Two circuit boards and a battery sit in a recess in a robot's iron frame, and one lid has to close the recess against dust and carry all three. From the middle of the 221 x 201 mm opening, seen from inside, six M6 threads lie at x = −112, 0 and 112, y = ±114. The flat rim ends 126.6 mm out sideways and 124.6 mm above, where its edge rounds off with a 4 mm radius. Spacers with M3 threads stand at x = −60 and 80, y = 2 and 82, and at x = −30 and 80, y = −78 and −18. The battery's M3 threads are at x = −75, y = −82 and −14. Four bought rubber button caps, at x = −14, 12, 38 and 64, y = −66, grip a 14 mm hole in a 3 mm panel. A button guard takes M5 screws at x = −45 and 95, y = −66. Yearly need: 400.

Everything mounts on the lid, so the boards come out with it and can be worked on at a bench. That makes it a flat plate with holes, and laser cutting needs no tool for it.

The button caps settle the thickness: 3.04 mm sheet. The outline is 252 × 250 mm with 14 mm corners. It overlaps the opening by 15.5 mm at the sides and 24.5 mm above and below, which gives a gasket a continuous land. At the sides it ends 0.6 mm inside the flat rim. Its upper edge passes the flat by 0.4 mm, over the start of the rounding, and 24 mm of flat still lies under it there. The screw holes are 6.6 mm, with their centres 11 mm from the upper and lower edges.

The small holes are 3.4 mm for the M3 screws and 5.5 mm for the guard. Mild steel is enough for such light loads. The plate is tumbled to take the sharp edges off, then painted.

The part in build123d (millimetres):

```python
"""Board cover."""

import math
from collections import namedtuple
from build123d import *

CLEAR = {3: 3.4, 4: 4.5, 5: 5.5, 6: 6.6, 8: 9, 10: 11, 12: 13.5, 16: 17.5, 20: 22}
Hub = namedtuple("Hub", "x y r")


def polar(r, angle, origin=(0, 0)):
    return origin[0] + r * math.cos(math.radians(angle)), origin[1] + r * math.sin(math.radians(angle))


def plus(a, b):
    return a[0] + b[0], a[1] + b[1]


def grid(xs, ys, origin=(0, 0)):
    return [plus(origin, (x, y)) for x in xs for y in ys]


def both(size):
    return -size, size


def normals(hubs):
    """The outward direction of each straight flank of a belt laid anticlockwise round the hubs."""
    return [math.degrees(math.atan2(b.y - a.y, b.x - a.x) - math.acos((a.r - b.r) / math.dist(a[:2], b[:2]))) for a, b in zip(hubs, hubs[1:] + hubs[:1])]


def outline(shape, inset=0.0):
    """A face bounded by lines and tangent arcs, anticlockwise: round each Hub, and through each corner (x, y, radius)."""
    flanks = normals([p if isinstance(p, Hub) else Hub(p[0], p[1], 0) for p in shape])
    arcs = []
    for p, before, after in zip(shape, flanks[-1:] + flanks[:-1], flanks):
        if isinstance(p, Hub):
            turn, r, centre = (after - before) % 360 - 360 * (p.r < 0), p.r, p[:2]
        else:
            turn = (after - before + 180) % 360 - 180
            r = math.copysign(p[2], turn)
            centre = polar(-r / math.cos(math.radians(turn / 2)), before + turn / 2, p)
        arcs.append([polar(r - inset, before + turn * part, centre) for part in (0, 0.5, 1)])
    return Face(Wire([edge for arc, following in zip(arcs, arcs[1:] + arcs[:1]) for edge in (Edge.make_three_point_arc(*arc), Edge.make_line(arc[2], following[0]))]))


def oblong(x0, x1, y0, y1, r):
    return [(x0, y0, r), (x1, y0, r), (x1, y1, r), (x0, y1, r)]


SHEET = 3.04
BAY_SCREWS = grid((-112, 0, 112), both(114))
Board = namedtuple("Board", "at length width")
MEASUREMENT_BOARD = Board((10, 42), 150, 90)
BRAKE_BOARD = Board((25, -48), 120, 70)
BATTERY_AT = (-75, -48)
BUTTONS, BATTERY_SCREWS = grid((-39, -13, 13, 39), [-18]), grid([0], both(34))
BUTTON_GUARD_SCREWS = grid(both(70), [-18])


def board_holes(board):
    return grid(both(board.length / 2 - 5), both(board.width / 2 - 5))


BOARD_COVER = oblong(-126, 126, -125, 125, 14)
BOARD_POSTS = [plus(board.at, p) for board in (MEASUREMENT_BOARD, BRAKE_BOARD) for p in board_holes(board)]
shape = BOARD_COVER
thickness = SHEET
holes = [(CLEAR[6], BAY_SCREWS), (CLEAR[3], BOARD_POSTS + [plus(BATTERY_AT, p) for p in BATTERY_SCREWS]),
                                      (14, [plus(BRAKE_BOARD.at, p) for p in BUTTONS]), (CLEAR[5], [plus(BRAKE_BOARD.at, p) for p in BUTTON_GUARD_SCREWS])]
windows = ()

with BuildPart() as part:
    with BuildSketch():
        add(outline(shape))
        for d, points in holes:
            with Locations(*points):
                Circle(d / 2, mode=Mode.SUBTRACT)
        for window in windows:
            add(outline(window), mode=Mode.SUBTRACT)
    extrude(amount=thickness)

result = part.part
```
